Please design the fixed body of a hollow servo motor: 1,000 a year, dry rooms, 60 K rise. Datum: host face z0; angles seen from the rear; sizes in mm.

Host: six M6, 8 deep, r45, from 30°, passing 15 N m and 52 W (42 W with the winding cold). Cover: 109 across, seam z6.5, six M2 at r51, from 30°. Drive board: 98 across, lies at z8, parts reach z10; M2 at r45.5 (42, 118, 198, 222, 282, 318°), 2 mm dowels at r42.4 (118, 282°). Plugs need z7 outside r47.5 at 126–140, 160–174, 177–193.5, 226.5–263.5°. Lead holes: 4 mm at r45.5 (13, 53, 103°), 5.5 mm at r46 (293°).

Steel bearings, 72 outside: z17–26 (400 N), z32.5–41.5 (500 N). Core: bore 82, z18.5–43.35, keys 0.7 deep, radius 3 (23, 143, 263°). Winding board: from z14.3, r42.2–50.8. Rotor ring: from z16, r52.5–54.5. Shaft nut: r36, z9.3–12.3.

The body must line up two bearings and a core, and lead heat to the host. I turn it from 6061-T6, with both bearing seats and the core's seat in one chucking, then mill it, and anodise it with the bearing seats masked: a film of 20 µm would narrow them by 0.02 mm, which is all their room for glue.

The tube has a wall of about 5 mm, with the core outside and the bearings inside. A 6.5 mm ledge parts the bearings. Warmed by 60 K, the seat grows 72 × 11e-6 × 60 = 0.05 mm more than a steel ring, so the seats are 72.02 mm for bonding, not for a press. The core's seat is 0.03 mm under on the radius for glue.

Six bosses, 8 × 10 mm, reach down to the host, because the board and cover fill the space between them. Seven bays make 3 mm of room over the board and leave a 2 mm web; the metal between them takes the screws. A lip rises 1.5 mm inside the rotor ring, with 0.3 mm of air, to slow dust.

The model, in build123d:

```python
"""Stator base. Flange with the mounting bosses, and the tube that holds the bearings inside and the core outside."""

from math import cos, hypot, radians, sin
from build123d import *

BODY_R = 109 / 2
BASE_TOP = 15
SEAM_Z = 6.5
EDGE = 0.4
LEAD_IN = 0.3
SEAM_EDGE = 0.15
BOLTS = 6
M6, M6_CORE, M6_MOUTH = 6, 5, 6.2
MOUNT_R, MOUNT_DEPTH = 90 / 2, 8
MOUNT_DRILL = 10
M2 = 2
M2_CORE = 1.6
POINT = 0.3  # length of a drill's point, per mm of its diameter
TEETH = 36
CORE_BORE_R = 82 / 2
CORE_TURN = 7
SHEET_T, SHEETS = 0.35, 71
CORE_Z, CORE_H = 18.5, SHEET_T * SHEETS
TOOTH_PITCH = 360 / TEETH
KEYS, KEY_R, KEY_DEPTH = 3, 3, 0.7
KEY_CENTRE = CORE_BORE_R - KEY_DEPTH + KEY_R
PIN_TEETH, SENSOR_TOOTH = (16, 21, 25), 33
SENSOR_R = 46
BOND = 0.03  # glue line, off the radius of each bonded spigot
BEARING_W = 9
FRONT_Z, REAR_Z = 32.5, 17
TUBE_TOP, LEDGE_Z = FRONT_Z + BEARING_W, REAR_Z + BEARING_W
LEDGE_R = 34.6
HOUSING_R = 72.02 / 2
REAR_TURN = 270
STEP_R, STEP_Z = 107 / 2, 15.6
LIP_R, LIP_Z = (51.2, 52.2), 17.5  # labyrinth inside the rotor ring
WEB_Z = (11, 13)
CORE_SEAT_R, MOUTH_R, ROOM_R = CORE_BORE_R + 1, 73 / 2, 40.5
BOSS_SIZE, BOSS_CORNER, BOSS_ANGLE = (8, 10), 2, 30
SEAT_R, SEAT_Z, SEAT_CORNER = 50, 8, 2.2  # the board's seat
BAYS = [(-22.5, 22.5), (45.5, 82.5), (97.5, 114.5), (121.5, 142.5), (157.5, 194.5), (225.5, 262.5), (285.5, 314.5)]
BAY_CORNER = 3.2
BOARD_SCREWS, FITTING_R = (42, 118, 198, 222, 282, 318), 45.5
DOWEL_ANGLES, DOWEL_R = (BOARD_SCREWS[1], BOARD_SCREWS[4]), 42.4  # they set the board, and with it the encoder chip
DOWEL_D = 2
DOWEL_DEPTH, DOWEL_DRILL, DOWEL_CORE = 3, 3.6, 1.8
SENSOR_ANGLE, SENSOR_HOLE_D = REAR_TURN - CORE_TURN - SENSOR_TOOTH * TOOTH_PITCH + 360, 5.5  # way for the thermistor's plug
COVER_SCREW_R = 51
COVER_TAP = 4.5
COVER_DRILL = 5.2
SUPPLY_ANGLES, SUPPLY_SPAN, SUPPLY_R = (133, 167), 14, 47.5
SIGNAL_NOTCHES = [(177, 193.5), (226.5, 263.5)]
NOTCHES = [*[(a - SUPPLY_SPAN / 2, a + SUPPLY_SPAN / 2) for a in SUPPLY_ANGLES], *SIGNAL_NOTCHES]
PLUG_ROOM = 0.5  # cut from the base's rim at each notch
PIN_ANGLES = [REAR_TURN - CORE_TURN - tooth * TOOTH_PITCH for tooth in PIN_TEETH]
BUSH_D = 4


def polar(r, angle, across=0):
    """The point r out along an angle, and so far to its left."""
    a = radians(angle)
    return r * cos(a) - across * sin(a), r * sin(a) + across * cos(a)


def rear(z):
    """The plane at height z, seen from the rear."""
    return Plane((0, 0, z), x_dir=(*polar(1, REAR_TURN), 0), z_dir=(0, 0, -1))


def chamfered(corners):
    """A half section from corners (r, z) or (r, z, chamfer)."""
    points = []
    for k, (r, z, *edge) in enumerate(corners):
        if not edge:
            points.append((r, z))
            continue
        for other in corners[k - 1], corners[(k + 1) % len(corners)]:
            share = edge[0] / hypot(other[0] - r, other[1] - z)
            points.append((r + (other[0] - r) * share, z + (other[1] - z) * share))
    return points


def half_section(corners):
    with BuildSketch(Plane.XZ) as section:
        with BuildLine():
            Polyline(*chamfered(corners), close=True)
        make_face()
    return section.sketch


def tapped_section(thread, core, depth, drilled, mouth):
    """A blind hole, tapped or reamed, that runs up from z = 0."""
    lead = [(mouth / 2, 0)] if mouth > thread else []
    return half_section([(0, 0), *lead, (thread / 2, (mouth - thread) / 2), (thread / 2, depth), (core / 2, depth), (core / 2, drilled), (0, drilled + POINT * core)])


def sector(inner, outer, start, end):
    with BuildSketch() as area:
        with BuildLine():
            near = CenterArc((0, 0), inner, start, end - start)
            far = CenterArc((0, 0), outer, start, end - start)
            Line(near @ 0, far @ 0)
            Line(near @ 1, far @ 1)
        make_face()
    return area.sketch


def corners_at(shape, r):
    return [v for v in shape.vertices() if abs(hypot(v.X, v.Y) - r) < 1e-3 and abs(v.Y) > 1e-3]


def boss_outlines(play=0):
    with BuildSketch() as bosses:
        with PolarLocations(MOUNT_R, BOLTS, BOSS_ANGLE):
            RectangleRounded(BOSS_SIZE[0] + 2 * play, BOSS_SIZE[1] + 2 * play, BOSS_CORNER + play)
    return bosses.sketch


def between_bosses(r, play=0):
    """A disc that is cut away round the six bosses."""
    with BuildSketch() as disc:
        Circle(r)
        with PolarLocations(MOUNT_R + BOSS_SIZE[0] / 2, BOLTS, BOSS_ANGLE):
            RectangleRounded(2 * BOSS_SIZE[0] + 2 * play, BOSS_SIZE[1] + 2 * play, BOSS_CORNER + play, mode=Mode.SUBTRACT)
        fillet(corners_at(disc, r), SEAT_CORNER - play)
    return disc.sketch


def bay_outlines():
    sectors = [sector(LEDGE_R - 2, SEAT_R, *span) for span in BAYS]
    with BuildSketch() as bays:
        add(sectors)
        fillet(corners_at(bays, SEAT_R), BAY_CORNER)
    return bays.sketch


tube = CORE_BORE_R - BOND
section = half_section([
    (ROOM_R, SEAM_Z), (BODY_R, SEAM_Z, SEAM_EDGE), (BODY_R, BASE_TOP, SEAM_EDGE), (STEP_R, BASE_TOP), (STEP_R, STEP_Z),
    (LIP_R[1], STEP_Z), (LIP_R[1], LIP_Z, LEAD_IN), (LIP_R[0], LIP_Z), (LIP_R[0], WEB_Z[1]), (CORE_SEAT_R, WEB_Z[1]), (CORE_SEAT_R, CORE_Z, LEAD_IN),
    (tube, CORE_Z), (tube, TUBE_TOP, EDGE), (HOUSING_R, TUBE_TOP, EDGE), (HOUSING_R, FRONT_Z), (LEDGE_R, FRONT_Z),
    (LEDGE_R, LEDGE_Z), (HOUSING_R, LEDGE_Z), (HOUSING_R, REAR_Z), (MOUTH_R, REAR_Z - 1),
    (MOUTH_R, WEB_Z[0], LEAD_IN), (ROOM_R, WEB_Z[0])])
bosses, seat, bays = boss_outlines(), between_bosses(SEAT_R), bay_outlines()
plug_rooms = [sector(SUPPLY_R, BODY_R + 1, *span) for span in NOTCHES]
mount_hole = revolve(tapped_section(M6, M6_CORE, MOUNT_DEPTH, MOUNT_DRILL, M6_MOUTH), Axis.Z)
cover_hole = revolve(tapped_section(M2, M2_CORE, COVER_TAP, COVER_DRILL, M2), Axis.Z)
dowel_hole = revolve(tapped_section(DOWEL_D, DOWEL_CORE, DOWEL_DEPTH, DOWEL_DRILL, DOWEL_D + 2 * LEAD_IN), Axis.Z)
with BuildPart() as base:
    revolve(section, Axis.Z)
    extrude(rear(SEAM_Z) * bosses, SEAM_Z)
    chamfer(base.edges().group_by(Axis.Z)[0], LEAD_IN)
    extrude(rear(SEAT_Z) * seat, SEAT_Z - SEAM_Z, dir=(0, 0, -1), mode=Mode.SUBTRACT)
    extrude(rear(WEB_Z[0]) * bays, WEB_Z[0] - SEAT_Z, dir=(0, 0, -1), mode=Mode.SUBTRACT)
    with BuildSketch(rear(SEAM_Z)):
        add(plug_rooms)
    extrude(amount=-PLUG_ROOM, mode=Mode.SUBTRACT)
    with BuildSketch(Plane.XY.offset(CORE_Z)):  # keyways for the core
        with PolarLocations(KEY_CENTRE, KEYS, CORE_TURN):
            Circle(KEY_R)
    extrude(amount=CORE_H, mode=Mode.SUBTRACT)
    with PolarLocations(MOUNT_R, BOLTS, REAR_TURN - BOSS_ANGLE):
        add(mount_hole, mode=Mode.SUBTRACT)
    with Locations((0, 0, SEAM_Z)), PolarLocations(COVER_SCREW_R, BOLTS, REAR_TURN - BOSS_ANGLE):
        add(cover_hole, mode=Mode.SUBTRACT)
    with Locations([(*polar(DOWEL_R, REAR_TURN - a), SEAT_Z) for a in DOWEL_ANGLES]):
        add(dowel_hole, mode=Mode.SUBTRACT)
    with BuildSketch(rear(WEB_Z[1])):
        for d, r, angles in (M2, FITTING_R, BOARD_SCREWS), (BUSH_D, FITTING_R, PIN_ANGLES), (SENSOR_HOLE_D, SENSOR_R, [SENSOR_ANGLE]):
            with Locations([polar(r, a) for a in angles]):
                Circle(d / 2)
    extrude(amount=WEB_Z[1] - SEAT_Z, mode=Mode.SUBTRACT)

result = base.part
```
